Four control levers stand in a row beside a rider's seat, on the machine's left. He faces the rear, so they are at his right hand. They need a common support. Datum: the rearmost lever's pivot, y forward as the machine drives, z up.
- Pivots at y = 0, 125, 250 and 375, all at z = 0, on shoulder screws with M8 threads 8 mm long.
- Each lever has a 6 mm pin 24 mm below its pivot, which must stop it. Swings from upright: 70 degrees rearward for the first, 21 rearward for the second, 11.5 and 12.5 each way for the others.
- The seat frame offers an upright 28 mm steel tube at y = 260, straight only below z = -70.
- A steel ledge for the cables is welded to the outer face, with its underside at z = -75, from y = 19 to 446.
- The first lever's cable ends on a steel lug at (20, -161) and pulls with 210 N.
- A 16 mm stop switch goes within reach.
- A hand may push a lever sideways with 100 N. Outdoors. 300 a year.

Pivots, stops and cable ends must keep their places to each other, so they all go into one flat plate: S235, laser cut, 487 mm long, welded to the tube and painted.

It is 8 mm thick, for two reasons. The pivot screws get their full thread without nuts. And the rear lever is 260 mm from the tube: 100 N sideways there bends a strip 100 mm high by about 0.7 mm. At 4 mm thick it would be over 5 mm.

Under each pivot a curved slot, 6.5 mm wide on a 24 mm radius, takes the lever's pin, and its ends are the stops. So every lever keeps its own swing without extra parts.

The lower edge drops in two places. At the tube a tab reaches z = -125, which gives 55 mm of weld on the straight part. At the rear a longer tab carries the lug for the first cable. The switch has a 16.2 mm hole between the second and third levers. Two windows take out weight.

The part in FreeCAD (millimetres):

```python
"""Left lever panel. Drawn in the machine's coordinates: x here is the brief's y + 270, and y is its z + 840. z = 0 is the outer face, where the levers stand."""

import FreeCAD as App
import Part
from FreeCAD import Vector
from math import cos, radians, sin, tan


def polar(r, angle, about=Vector(0, 0, 0)):
    return about + Vector(r * cos(radians(angle)), r * sin(radians(angle)), 0)


LEVER_SWING = 70
SEAT_Y = 530
SEAT_Z = 840
PANEL_T = 8
PANEL_Y = (270, 395, 520, 645)
PANEL_Z = SEAT_Z
LEDGE_Z = SEAT_Z - 75
SEAT_STOP_R = 24
CLUTCH_SWING = LEVER_SWING
TOGGLE_REACH = 150
TOGGLE_PAST = 7
SEAT_LEVERS = {
    "seat clutch": (0, CLUTCH_SWING),
    "left seat steering": (0, 21),
    "seat tilt": (-11.5, 11.5),
    "seat throttle": (-12.5, 12.5),
}
TOGGLE_LUG = polar(TOGGLE_REACH + 12, 270 + TOGGLE_PAST, Vector(PANEL_Y[0], PANEL_Z, 0))
SEAT_SWITCH = (457, LEDGE_Z + 32)


def outline(*corners):
    """A polygon; the third number rounds that corner."""
    points = [Vector(x, y, 0) for x, y, r in corners]
    arcs = []
    for i, (x, y, r) in enumerate(corners):
        corner = points[i]
        back = (points[i - 1] - corner).normalize()
        ahead = (points[(i + 1) % len(points)] - corner).normalize()
        half = back.getAngle(ahead) / 2
        setback = r / tan(half)
        middle = corner + (back + ahead).normalize() * (r / sin(half) - r)
        arcs.append((corner + back * setback, middle, corner + ahead * setback))
    edges = []
    for (start, middle, end), following in zip(arcs, arcs[1:] + arcs[:1]):
        edges.append(Part.Arc(start, middle, end).toShape())
        edges.append(Part.makeLine(end, following[0]))
    return Part.Face(Part.Wire(edges))


def oblong(x0, x1, y0, y1, r=3):
    return outline((x0, y0, r), (x1, y0, r), (x1, y1, r), (x0, y1, r))


def arc_slot(about, r, start, end, width):
    middle = (start + end) / 2
    inner, outer = r - width / 2, r + width / 2
    arcs = [
        Part.Arc(polar(outer, start, about), polar(outer, middle, about), polar(outer, end, about)),
        Part.Arc(polar(outer, end, about), polar(width / 2, end + 90, polar(r, end, about)), polar(inner, end, about)),
        Part.Arc(polar(inner, end, about), polar(inner, middle, about), polar(inner, start, about)),
        Part.Arc(polar(inner, start, about), polar(width / 2, start - 90, polar(r, start, about)), polar(outer, start, about)),
    ]
    return Part.Face(Part.Wire([arc.toShape() for arc in arcs]))


def plate(shape, thickness, holes=(), windows=()):
    """Flat stock on z = 0. holes: (x, y, d)."""
    up = Vector(0, 0, thickness)
    cuts = [Part.makeCylinder(d / 2, thickness, Vector(x, y, 0)) for x, y, d in holes]
    cuts += [window.extrude(up) for window in windows]
    return shape.extrude(up).cut(cuts)


def lever_panel():
    """Welded to the seat frame's tube, at the rider's hand; each lever's pin runs in a slot."""
    first, last, top, foot = PANEL_Y[0] - 40, PANEL_Y[-1] + 72, PANEL_Z + 16, LEDGE_Z - 50
    y, z = TOGGLE_LUG.x, TOGGLE_LUG.y
    rear = [(first, LEDGE_Z + 30, 15), (y - 16, z - 8, 6), (y + 16, z - 8, 6), (y + 40, LEDGE_Z - 12, 15)]
    shape = outline((SEAT_Y - 16, foot, 5), (SEAT_Y + 16, foot, 5), (last, LEDGE_Z - 4, 10), (last, top, 30), (first, top, 30), *rear)
    slots = [arc_slot(Vector(y, PANEL_Z, 0), SEAT_STOP_R, 270.5 + a, 269.5 + b, 6.5) for y, (a, b) in zip(PANEL_Y, SEAT_LEVERS.values())]
    slots += [oblong(y + 42, y + 83, LEDGE_Z + 22, PANEL_Z - 16, 7) for y in PANEL_Y[:-1:2]]
    return plate(shape, PANEL_T, [(y, PANEL_Z, 8) for y in PANEL_Y] + [(*SEAT_SWITCH, 16.2)], windows=slots)


result = lever_panel()
Part.show(result)
```
